Where no expansion card is fitted, this piece fills a full-height PCIe opening in the back of a server and still lets air out. It has to fit like a card's bracket: 120 mm long, 18.42 mm wide, with a 10.2 mm tongue at one end and a screw tab at the other. The 120 mm include the tab's thickness. The tab's bearing face is the datum for places along the length. The tab runs from 6.67 mm on one side of the bracket's middle line to 12.38 mm on the other, and is clamped by an M3 screw 9.2 mm off that line and 5.08 mm behind the bracket's rear face. The tongue slips under a bridge with 0.9 mm of clear height. The opening in the panel is 100 x 12 mm, centred 59 mm from the datum, and the next bracket lies 20.32 mm away. It carries only its own weight. Servers take two each, 40,000 a year.

The card standard settles the outline, which leaves thickness and vents to choose. I use 0.8 mm galvanised steel: it enters the 0.9 mm bridge and is stiff enough for a piece that carries no load.

As much of the panel's opening as possible should pass air. Three rows of 23 square holes, 3 mm wide at 4.2 mm pitch, cover 95.4 x 11.4 mm and so stay inside the 100 x 12 mm opening. They give about 620 mm². The webs between them are 1.2 mm, one and a half thicknesses, which a punch can leave without tearing.

The tab is bent rearward at a right angle. Its screw notch is 4.42 mm wide and open to the edge, as on a card's bracket. A progressive die makes the whole piece, fed across its length to keep the tool short.

The model, in CadQuery:

```python
"""Long slot blank.

x = 0 is the tab's bearing face and z = 0 the bracket's middle line.
y counts from the server's front, so the bracket's rear face is at y = 649.
"""

import cadquery as cq

T = 1  # body sheet
DEPTH = 650
REAR_Y = DEPTH - T
BRACKET_W = 18.42
BRACKET_T = 0.8
TONGUE_W = 10.2
BRACKET_SCREW = (5.08, 9.2)
LONG_BRACKET = 120
TAB_Z = (-6.67, 12.38)
TAB_L = 11.4
SLOT_SCREW_Y = REAR_Y + BRACKET_SCREW[0]

length = LONG_BRACKET

t, half, (low, high) = BRACKET_T, BRACKET_W / 2, TAB_Z
edge = [(5.5, half), (length - 11.5, half), (length - 7.3, TONGUE_W / 2), (length - t, TONGUE_W / 2)]
outline = [(t, high), (2.3, high), *edge, *[(x, -z) for x, z in edge[::-1]], (3, low), (t, low)]

plate = (
    cq.Workplane("XZ", origin=(0, REAR_Y, 0))
    .polyline(outline)
    .close()
    .center((length - 2) / 2, 0)
    .rarray(4.2, 4.2, int((length - 20) / 4.2), 3)
    .rect(3, 3)
    .extrude(t)
)

# the tab, bent back with the inside radius t
front = REAR_Y - t
tab = (
    cq.Workplane("XY", origin=(0, 0, low))
    .moveTo(2 * t, front)
    .lineTo(t, front)
    .tangentArcPoint((-t, front + 2 * t), relative=False)
    .lineTo(-t, front + TAB_L)
    .lineTo(0, front + TAB_L)
    .lineTo(0, REAR_Y + t)
    .tangentArcPoint((t, REAR_Y), relative=False)
    .lineTo(2 * t, REAR_Y)
    .close()
    .extrude(high - low)
)

# the screw's notch is open to the edge
notch = (
    cq.Workplane("YZ")
    .center(SLOT_SCREW_Y, BRACKET_SCREW[1] + 3)
    .slot2D(6 + 4.42, 4.42, 90)
    .extrude(-t)
)

result = plate.union(tab).cut(notch)
```
